- Middle reduction gear of a micro servo. It takes drive from one gear and passes it to another on the same neighbouring axis, 4.22 mm away.
- It idles on a 1 mm steel shaft and rests on a collar. Datum: the collar's top. The next part on the shaft starts at 3.2 mm.
- Driver: 10 teeth, module 0.2, shift +0.40, face -0.2 to 0.9 mm. Step 3.1:1.
- Driven: 23 teeth, module 0.25, shift -0.13, 6.18 mm across, face 1.25 to 2.95 mm. Step 2.3:1.
- Pressure angle is 20° on both.
- A wheel below reaches up to -0.15 mm.
- Torque 10.9 N mm at stall; 730 rpm unloaded; greased.
- Light and cheap: 300,000 are needed a year.

The two steps call for a 31-tooth wheel and a 10-tooth pinion. I mould them as one acetal piece, so the torque needs no joint between them. Acetal is light and runs on greased steel without a bush.

The wheel is 0.9 mm thick, which brings it level with the top of the driving pinion. The gear is 3.1 mm high in a 3.2 mm space, so it has 0.1 mm of end float. Its pinion is 2.2 mm long and covers the driven wheel's whole 1.7 mm face.

The pinion is the loaded end. Tooth force is 10.9 / 1.27 = 8.6 N. With a form factor near 0.4, root stress is 8.6 / (1.7 x 0.25 x 0.4) = 51 MPa, against a yield of 65. A profile shift of +0.45 thickens the tooth roots. About 0.58 mm of rim remains round the 1.02 mm bore.

Three gates sit in dimples 0.25 mm deep in the flat face, so their stubs stay clear of the wheel below.

CAD program (CadQuery, mm):

```python
"""Third gear."""

import math
import cadquery as cq

LEAD_IN = 0.1
DIMPLE_DEPTH = 0.25
PIP_H = 0.12
MAIN_CENTRES = 4.22
MESHES = [  # module, teeth of pinion and wheel, profile shift of the pinion, dedendum in modules, tip diameters of pinion and wheel, centre distance
    (0.15, 10, 34, 0.35, 1.35, 1.9, 5.34, 3.32),
    (0.15, 11, 43, 0.35, 1.35, 2.06, 6.66, 4.07),
    (0.2, 10, 31, 0.4, 1.2, 2.54, 6.66, MAIN_CENTRES),
    (0.25, 10, 23, 0.45, 1.1, 3.2, 6.18, MAIN_CENTRES),
    (0.3, 8, 19, 0.45, 1.15, 3.22, 6.36, MAIN_CENTRES),
]
MODULES, PINION_TEETH, WHEEL_TEETH, PINION_SHIFTS, DEDENDA, PINION_TIP_D, WHEEL_TIP_D, CENTRES = zip(*MESHES)
PRESSURE_ANGLE = 20
CENTRE_PLAY, BORE_PLAY = 0.02, 0.02  # the teeth have no other backlash
GATES, GATE_R, GATE_DIMPLE_D, GATE_D = 3, 1.7, 0.8, 0.35  # a ring of pin gates, sunk in each wheel's flat face
WHEEL_FACE = [0.8, 0.8, 0.9, 1.7, 3.2]
GEAR_H = [1.85, 1.9, 3.1, 5.2]  # gears 1 to 4, wheel and pinion together
SHAFT_D = 1


def polar(radius, angle):
    return radius * math.cos(math.radians(angle)), radius * math.sin(math.radians(angle))


def lead_in(diameter, depth=LEAD_IN):
    """Eases the mouth of a hole that runs up from the origin."""
    return cq.Workplane(obj=cq.Solid.makeCone(diameter / 2 + depth / 2, diameter / 2, depth))


def gate_dimple(diameter, pip_d):
    """A recess to cut, with the pip that a pin gate leaves well under the face."""
    recess = cq.Workplane(obj=cq.Solid.makeCone(diameter / 2, diameter / 2 - 0.1, DIMPLE_DEPTH))
    pip = cq.Workplane("XY").workplane(offset=DIMPLE_DEPTH - PIP_H).circle(pip_d / 2).extrude(PIP_H)
    return recess.cut(pip)


def pinion_tip_r(mesh):
    return PINION_TIP_D[mesh] / 2


def wheel_tip_r(mesh):
    return WHEEL_TIP_D[mesh] / 2


def involute(angle):
    return math.tan(angle) - angle


def wheel_shift(mesh):
    """The wheel's profile shift that suits the centre distance."""
    alpha, teeth = math.radians(PRESSURE_ANGLE), PINION_TEETH[mesh] + WHEEL_TEETH[mesh]
    working = math.acos(MODULES[mesh] * teeth / 2 * math.cos(alpha) / (CENTRES[mesh] - CENTRE_PLAY))
    return (involute(working) - involute(alpha)) * teeth / (2 * math.tan(alpha)) - PINION_SHIFTS[mesh]


def gear_outline(module, teeth, shift, dedendum, tip_r):
    """Involute teeth with rounded roots, one of them on +x."""
    alpha = math.radians(PRESSURE_ANGLE)
    base_r, root_r = module * teeth / 2 * math.cos(alpha), module * (teeth / 2 + shift - dedendum)
    foot_r = max(base_r, root_r + 0.25 * module)
    thickness = math.pi / 2 + 2 * shift * math.tan(alpha)

    def half_angle(radius):
        roll = math.acos(min(base_r / radius, 1))
        return math.degrees(thickness / teeth + involute(alpha) - involute(roll))

    flank = [(r, half_angle(r)) for r in (foot_r, (foot_r + tip_r) / 2, tip_r)]
    pitch = 360 / teeth
    outline = cq.Workplane("XY").moveTo(*polar(foot_r, -flank[0][1]))
    for k in range(teeth):
        middle = k * pitch
        rising = [polar(r, middle - a) for r, a in flank]
        falling = [polar(r, middle + a) for r, a in reversed(flank)]
        outline = (
            outline.threePointArc(*rising[1:])
            .lineTo(*falling[0])
            .threePointArc(*falling[1:])
            .threePointArc(polar(root_r, middle + pitch / 2), polar(foot_r, middle + pitch - flank[0][1]))
        )
    return outline.close()


def pinion_outline(mesh):
    return gear_outline(MODULES[mesh], PINION_TEETH[mesh], PINION_SHIFTS[mesh], DEDENDA[mesh], pinion_tip_r(mesh))


def wheel_outline(mesh):
    return gear_outline(MODULES[mesh], WHEEL_TEETH[mesh], wheel_shift(mesh), DEDENDA[mesh], wheel_tip_r(mesh))


stage = 2
axle_d = SHAFT_D

wheel = wheel_outline(stage).extrude(WHEEL_FACE[stage])
pinion = (
    pinion_outline(stage + 1)
    .extrude(GEAR_H[stage] - WHEEL_FACE[stage])
    .translate((0, 0, WHEEL_FACE[stage]))
)
bore = cq.Workplane("XY").circle((axle_d + BORE_PLAY) / 2).extrude(GEAR_H[stage])
dimple = gate_dimple(GATE_DIMPLE_D, GATE_D).val()
dimples = cq.Workplane("XY").polarArray(GATE_R, 0, 360, GATES).eachpoint(lambda loc: dimple.moved(loc))

gear = wheel.union(pinion).cut(bore).cut(lead_in(axle_d + BORE_PLAY)).cut(dimples)

result = gear
```
